- Supports one corner of a laboratory shaker and keeps it from walking over the bench.
- The machine's sheet floor lies 10 mm above the bench. At each corner it has a 4.5 mm hole, with an M4 thread in an iron frame directly above. The joint at the foot also clamps floor and frame together, so it must stay tight.
- Load: 14.6 x 9.81 / 4 = 36 N at rest. A tall 5 kg load at 450 rpm adds or removes another 36 N once per turn.
- Sideways: with the platform bare at 500 rpm, 33 N acts on a machine of 86 N weight. The four feet then need a friction of 0.38.
- Nothing hard may touch the bench.
- Spilt culture medium, detergent and 70% ethanol; 5 to 40 °C.
- 6,000 a year.

A foot here has two tasks that conflict: soft rubber for grip, and a screw joint that doesn't relax. I separate them with a steel sleeve, 7 mm across and 4 mm long, inside the rubber.

The foot is compression moulded in EPDM, which withstands water, detergent and ethanol. Its web is 4.5 mm thick. An M4 screw with a 12 mm washer squeezes it by 0.5 mm until the washer seats on the sleeve, so the screw's tension runs through steel. The 6.8 mm hole grips the sleeve and keeps it in place during assembly.

The recess below is 5.5 mm deep. With a 1 mm washer and a 2.2 mm head, the screw ends 10 - 4 - 1 - 2.2 = 2.8 mm above the bench.

The foot stands on a ring of about 230 mm², so the peak load gives 72 / 230 = 0.31 MPa.  Whether the friction reaches 0.38 on a wet bench must be tested.

CAD program (CadQuery, mm):

```python
"""Foot."""

import cadquery as cq

FOOT_H, FOOT_WEB, FOOT_SQUEEZE, SLEEVE_D = 10, 4, 0.5, 7  # the washer squeezes the web until it seats on a sleeve

seat, grip = FOOT_H - FOOT_WEB - FOOT_SQUEEZE, SLEEVE_D / 2 - 0.1
foot = (
    cq.Workplane("XZ")
    .polyline([(7, 0), (12.5, 0), (13, FOOT_H), (grip, FOOT_H), (grip, seat), (6.7, seat)])
    .close()
    .revolve(360, (0, 0, 0), (0, 1, 0))
    .faces("<Z")
    .edges(cq.selectors.RadiusNthSelector(-1))
    .fillet(1.5)
)

result = foot
```
